This is the upper flank of a pool robot. It carries the lifting handle, leaves room for a hand behind it, and passes 200 N to the body when the robot is lifted full of water.

Positions are out from the robot's centre, to either side of mid-length, and up from the floor. The skin stands 203 mm out at 165 mm height, curves at 400 mm radius upward and 750 mm lengthwise, and turns over a 35 mm shoulder into the top, 271 mm up at its inner edge. Neighbouring skins meet it 81 mm to each side, 139 mm out on top, and below along a line that rises from 145 mm in the middle to 156 mm. Fixing bosses with 3.3 mm pilots end at 195 out, 165 up in the middle, and at 190 out, 214 up, 72 to each side. The handle's two 9.6 mm bosses, with 4 mm pilots for 5 x 20 screws, stand at 182 out, 243 up, 72 to each side; its bar reaches from 197 to 226.5 out. Sun and chlorine; 20,000 a year.

An upward pull acts about 212 mm out, 22 mm outside the upper fixings. It tries to swing the panel's foot outward, and the lower screw, 49 mm further down, holds it with 200 x 22 / 49 = 90 N. A 4 x 14 screw with 11.5 mm in its boss should take that; a pull test will confirm it. Each screw also takes about a third of the 200 N in shear.

ASA keeps its colour in the sun. The skin is 3 mm thick and stands back 0.2 mm from each seam. A scoop about 125 mm wide sinks roughly 30 mm into the flank, which leaves room for four fingers behind the bar.

The handle's bosses drop into two pockets, 11 mm wide at the seat, and are screwed from below, where no heads show. The panel is drawn sideways from the mould. Only the two handle holes run across that direction, so two slides from above form them.

The model, in CadQuery:

```python
"""Side panel."""

import math
import cadquery as cq

WALL, THIN, DRAFT = 3, 2.5, 0.75
SEAM = 0.2  # each piece stands this far back from a seam line
SIDES = (1, -1)
ROOT_R = 1.2
TOP_Z, TOP_RADII = 279.5, (550, 1090)
FLANK_X, FLANK_Z, FLANK_RADII = 203, 165, (400, 750)
SHOULDER_R = 35
DECK_Y = 81
PANEL_X = 139
WAIST = [(0, 145), (81, 156)]  # lower seam, as (y, z)
LINE_W = 0.8
LINE_DEPTH = 0.4
SCOOP_HALF = 62
PANEL_SCREW_Z, PANEL_SCREW_X = 165, 195
PANEL_EAR_Y, PANEL_EAR_Z, PANEL_EAR_X, PANEL_LINE_Z = 72, 214, 190, 208
HANDLE_BOSS_X, HANDLE_BOSS_Y, HANDLE_SEAT_Z = 182, 72, 243


def lean(height, draft=DRAFT):
    return height * math.tan(math.radians(draft))


X, Y, Z = cq.Vector(1, 0, 0), cq.Vector(0, 1, 0), cq.Vector(0, 0, 1)


def beyond(apex, out, along, radii, reach, inset):
    """All that lies outside a crowned face: an arc along one way, revolved across the other."""
    first, second = (r - inset for r in radii)
    apex, sag = cq.Vector(*apex) - out * inset, first - math.sqrt(first**2 - reach**2)
    pivot, swing = apex - out * second, math.degrees(270 / second)
    return (
        cq.Workplane(cq.Plane(origin=apex, xDir=along, normal=along.cross(out)))
        .moveTo(-reach, -sag)
        .threePointArc((0, 0), (reach, -sag))
        .lineTo(reach, 60)
        .lineTo(-reach, 60)
        .close()
        .revolve(2 * swing, (0, -second), (1, -second))
        .rotate(pivot, pivot + along, -swing)
    )


def hull(inset=0):
    """The robot's rounded outside, from which the panel is cut."""
    return (
        cq.Workplane("XY")
        .box(210, 420, 220, centered=(False, True, False))
        .translate((0, 0, 70))
        .cut(beyond((0, 0, TOP_Z), Z, Y, TOP_RADII, 230, inset))
        .cut(beyond((FLANK_X, 0, FLANK_Z), X, Z, FLANK_RADII, 130, inset))
        .edges(cq.selectors.NearestToPointSelector((190, 0, 250)))
        .fillet(SHOULDER_R - inset)
    )


def dents(grow):
    """The side panel's hand scoop, and the pockets for the handle's bosses."""
    slope = (
        cq.Workplane("XZ", origin=(0, 80, 0))
        .polyline([(136, 274), (159, 263), (169, 216), (188, 191), (215, 172), (240, 172), (240, 300), (136, 300)])
        .close()
    )
    if grow:
        slope = slope.offset2D(grow, "intersection")
    scoop = slope.extrude(160)
    for x, z, r in ((159, 263, 26 - grow), (169, 216, 45 + grow), (188, 191, 50 + grow)):
        scoop = scoop.edges(cq.selectors.NearestToPointSelector((x, 0, z))).fillet(r)

    width, height, narrowing = 2 * (SCOOP_HALF + grow + 1), 140, 2 * lean(110, 1)
    sides = (
        cq.Workplane("YZ", origin=(230, 0, 220))
        .rect(width, height)
        .workplane(offset=-110)
        .rect(width - narrowing, height - narrowing)
        .loft(ruled=True)
    )
    part = (
        scoop.intersect(sides)
        .edges()
        .filter(lambda e: abs(e.Center().y) > 55 and 140 < e.Center().x < 210 and e.Center().z < 275)
        .fillet(10 + grow)
    )

    seat = HANDLE_SEAT_Z - grow + lean(6, 0.55)
    width, height, widening = 11 + 2 * grow, 280 - seat, 2 * lean(30, 0.55)
    for s in SIDES:
        pocket = (
            cq.Workplane("YZ", origin=(HANDLE_BOSS_X - 6 - grow, s * HANDLE_BOSS_Y, (seat + 280) / 2))
            .rect(width, height)
            .workplane(offset=30)
            .rect(width + widening, height + widening)
            .loft(ruled=True)
        )
        part = part.union(pocket)
    return part


def panel_share():
    """The side panel's outline, drawn along X."""
    (_, low), (deck, rise) = WAIST
    radius = (deck**2 + (rise - low) ** 2) / (2 * (rise - low))
    length = FLANK_X + 2 - PANEL_X - SEAM
    plan = cq.Workplane("YZ", origin=(FLANK_X + 2, 0, 0))
    for offset, inset in ((0, SEAM), (-length, SEAM + lean(length, 0.55))):
        y = deck - inset
        z = low + radius - math.sqrt((radius - inset) ** 2 - y**2)
        plan = (
            plan.workplane(offset=offset)
            .moveTo(-y, z)
            .threePointArc((0, low + inset), (y, z))
            .lineTo(y, 300 - inset)
            .lineTo(-y, 300 - inset)
            .close()
        )
    return plan.loft(ruled=True)


def panel_wells():
    return [(PANEL_SCREW_X, 0, PANEL_SCREW_Z)] + [(PANEL_EAR_X, s * PANEL_EAR_Y, PANEL_EAR_Z) for s in SIDES]


def screw_well(at, d, depth, floor=THIN):
    """A clearance hole through a floor that starts at "at", and the well for the head over it."""
    head = d + 0.15
    return (
        cq.Workplane("XY")
        .polyline([
            (-0.5, 0),
            (-0.5, d / 2 + 0.25),
            (floor, d / 2 + 0.25),
            (floor, head),
            (floor + depth, head + lean(depth)),
            (floor + depth, 0),
        ])
        .close()
        .revolve(360, (0, 0), (1, 0))
        .translate(at)
    )


# The space behind the wall, with its rim around the dents rounded
room = (
    hull(WALL)
    .cut(dents(WALL))
    .faces()
    .filter(lambda f: f.BoundingBox().ymax > 100 or f.BoundingBox().ymin < -100)
    .edges(cq.selectors.BoxSelector((130, -90, 150), (210, 90, 290)))
    .fillet(ROOT_R)
)
for at in panel_wells():
    room = room.cut(cq.Workplane(obj=cq.Solid.makeCone(6.3, 6.3 + lean(12), 12, cq.Vector(*at), X)))

lines = (
    cq.Workplane("YZ", origin=(PANEL_EAR_X, 0, PANEL_LINE_Z + LINE_W / 2))
    .pushPoints([(s * (SCOOP_HALF + 3 + DECK_Y) / 2, 0) for s in SIDES])
    .rect(DECK_Y - SCOOP_HALF - 3, LINE_W)
    .extrude(15)
    .cut(hull(LINE_DEPTH))
)

part = hull().intersect(panel_share()).cut(lines).cut(dents(0)).cut(room)
for at in panel_wells():
    part = part.cut(screw_well(at, 4, 12))
part = part.cut(
    cq.Workplane("XY", origin=(0, 0, HANDLE_SEAT_Z + 1))
    .pushPoints([(HANDLE_BOSS_X, s * HANDLE_BOSS_Y) for s in SIDES])
    .circle(5.5 / 2)
    .extrude(-5)
)

result = part
```
